Design the shaft that carries the rotor of a flooded boat thruster. Z = 0 is the front face of its front bearing, aft positive, in mm.

- Front bearing: bore 6, Z 0 to 6. It takes thrust both ways: 140 N, 220 in bursts.
- Rear bearing: bore 8, Z 45 to 49. It only guides.
- Rotor disc: bore 9, Z 50 to 58, fixed for good. It drives the propeller directly, so no drive torque passes through the shaft.
- The propeller leaves an eye of 13 behind the disc.
- A collar of bore 6 and length 11 stands against the front bearing's front face. Its M3 set screw is at Z -7.5.
- The shaft goes in from aft, through the disc first and then both bearings.
- Under water, fresh or salt. 400 a year.

Going in from aft, the shaft has to grow in steps: 6 at the front bearing, 8 at the rear one, 9.04 in the rotor disc. It is turned from stainless 316 and passivated.

The step behind the front bearing takes ahead thrust. Its ring from 6 to 7.9 is 20.7 mm², so 220 N presses with 11 MPa. Between the bearings the shaft is 7.9, so the rear bearing slides over it freely.

The seat in the disc is knurled and pressed. It holds ahead thrust by its grip: 220 N over 226 mm² is 1 MPa. A head of 12 x 2 stops the press stroke and takes astern thrust. It fits the propeller's eye.

At the front the shaft is 5.97, so the collar slips on. A flat 0.5 deep lies under the set screw, so the screw's burr can't jam the collar.

The part in build123d (millimetres):

```python
"""Propeller shaft. The seat in the rotor disc, here called the bell, is knurled.

The front bearing's front face, the brief's Z = 0, lies at Z = 31 here.
"""

import math
from build123d import *

UP = Vector(0, 0, 1)
BASE_Z = 28
TUBE_END_Z = 80
FRONT_BEARING = (6, 19, 6)
REAR_BEARING = (8, 14, 4)
FRONT_BEARING_Z, REAR_BEARING_Z = BASE_Z + 3, TUBE_END_Z - REAR_BEARING[2]
BELL_Z = (81, 89)
SHAFT_SEAT_D = 9.04
SHAFT_HEAD = (12, 2)
SHAFT_FLAT = 0.5
COLLAR_L = 11
COLLAR_BODY_L = 7
COLLAR_Z = FRONT_BEARING_Z - COLLAR_L
SHAFT_Z, SHAFT_END_D, SHAFT_WAIST_D = COLLAR_Z - 1, 5.97, 7.9


def rounded(corners, grow=0):
    """The face inside corners (u, v) or (u, v, radius), listed anticlockwise, grown all round by grow."""
    points = [Vector(*corner[:2]) for corner in corners]
    ways = [(b - a).normalized() for a, b in zip(points, points[1:] + points[:1])]
    runs = []
    for k, (point, corner) in enumerate(zip(points, corners)):
        before, after = ways[k - 1], ways[k]
        turn = math.atan2(before.cross(after).Z, before.dot(after))
        point += (before + after).cross(UP).normalized() * grow / math.cos(turn / 2)
        radius = max(corner[2] + grow * math.copysign(1, turn), 0) if len(corner) > 2 else 0
        leg = radius * abs(math.tan(turn / 2))
        runs.append((point - before * leg, before, point + after * leg))
    edges = []
    for (start, way, end), (onward, *_) in zip(runs, runs[1:] + runs[:1]):
        if (end - start).length > 1e-6:
            edges.append(Edge.make_tangent_arc(start, way, end))
        if (onward - end).length > 1e-6:
            edges.append(Edge.make_line(end, onward))
    return Face(Wire(edges))


def meridian(*corners):
    """The half section (r, z) of a round piece, ready to revolve about Z."""
    return Plane.XZ * rounded(corners)


SHOULDER_Z = FRONT_BEARING_Z + FRONT_BEARING[2]

end, front, waist, rear, seat_r, head = (d / 2 for d in (SHAFT_END_D, FRONT_BEARING[0], SHAFT_WAIST_D, REAR_BEARING[0], SHAFT_SEAT_D, SHAFT_HEAD[0]))
step, back = BELL_Z[0] - 0.5, BELL_Z[1]
with BuildPart() as shaft:
    revolve(meridian((0, SHAFT_Z), (end - 0.5, SHAFT_Z), (end, SHAFT_Z + 0.5), (end, FRONT_BEARING_Z), (front, FRONT_BEARING_Z), (front, SHOULDER_Z), (waist, SHOULDER_Z),
                     (waist, REAR_BEARING_Z - 2), (rear, REAR_BEARING_Z - 1), (rear, step), (seat_r - 0.2, step), (seat_r, step + 0.5), (seat_r, back), (head, back),
                     (head, back + SHAFT_HEAD[1]), (0, back + SHAFT_HEAD[1])))
    with Locations((front - SHAFT_FLAT, 0, SHAFT_Z)):  # flat for the collar's set screw
        Box(2, FRONT_BEARING[0], COLLAR_BODY_L, align=(Align.MIN, Align.CENTER, Align.MIN), mode=Mode.SUBTRACT)

result = shaft.part
```
